We need 400,000 eyes a year, two for each toy caterpillar. Each should glow when the LED behind it is lit.

The painted ABS head has a stepped hole on each side. Measured along the hole's axis from its step: outward, a recess 2.7 mm across and 0.8 mm deep; inward, a 2.0 mm hole through the wall. The LED is a 3 mm round type on the same axis, with its tip 3.4 mm inward of the step. It runs at only 2.5 mA, so little light may be lost.

Eyes go in from outside and must survive small fingers trying to pull them out. Left and right should not need sorting.

Light has to get from the LED to the outside through a 2.0 mm hole, so the eye is a solid clear plug that works as a short light guide. Polycarbonate is clear and tough, and moulds in one shot.

The stem is 1.9 mm across and 1.8 mm long. It brings the inner end to 1.6 mm from the LED, and its 0.3 mm lead-in finds the hole. The outer button is 2.6 mm across and 1.3 mm high. It sits on the step and stands 0.5 mm out of the recess, with a 0.9 mm rounded edge that spreads the light and gives a fingernail little to catch.

Glue on the step and stem holds it. The shape is round about its axis, so one moulding fits both sides. The gate is on the stem's inner end, out of sight.

The part in build123d (millimetres):

```python
"""Eye. A clear plug that leads the light out."""

import math
from build123d import *

EYE_D = 2.6
EYE_STEM_D = 1.9
EYE_STEM = 1.8


def tan(degrees):
    return math.tan(math.radians(degrees))


class Post(BasePartObject):
    """A round boss or hole along z, d across at z[0], narrowing by the draft toward z[1], where it may have a lead-in."""

    def __init__(self, at, d, z, draft=0, lead=0, mode=Mode.ADD):
        super().__init__(round_bar(d, abs(z[1] - z[0]), draft, lead, Plane((at[0], at[1], z[0]), x_dir=(1, 0, 0), z_dir=(0, 0, z[1] - z[0]))), mode=mode)


def round_bar(d, length, draft, lead, plane):
    r0, r1 = d / 2, d / 2 - length * tan(draft)
    tip = [(r1, length - lead), (r1 - lead, length)] if lead else [(r1, length)]
    section = Face(Wire.make_polygon([plane.from_local_coords((r, 0, z)) for r, z in [(0, 0), (r0, 0), *tip, (0, length)]]))
    return Solid.revolve(section, 360, Axis(plane.origin, plane.z_dir))


with BuildPart() as eye:
    Post((0, 0), EYE_D, (0, 1.3))
    fillet(eye.edges().sort_by(Axis.Z)[-1], 0.9)
    Post((0, 0), EYE_STEM_D, (0, -EYE_STEM), lead=0.3)

result = eye.part
```
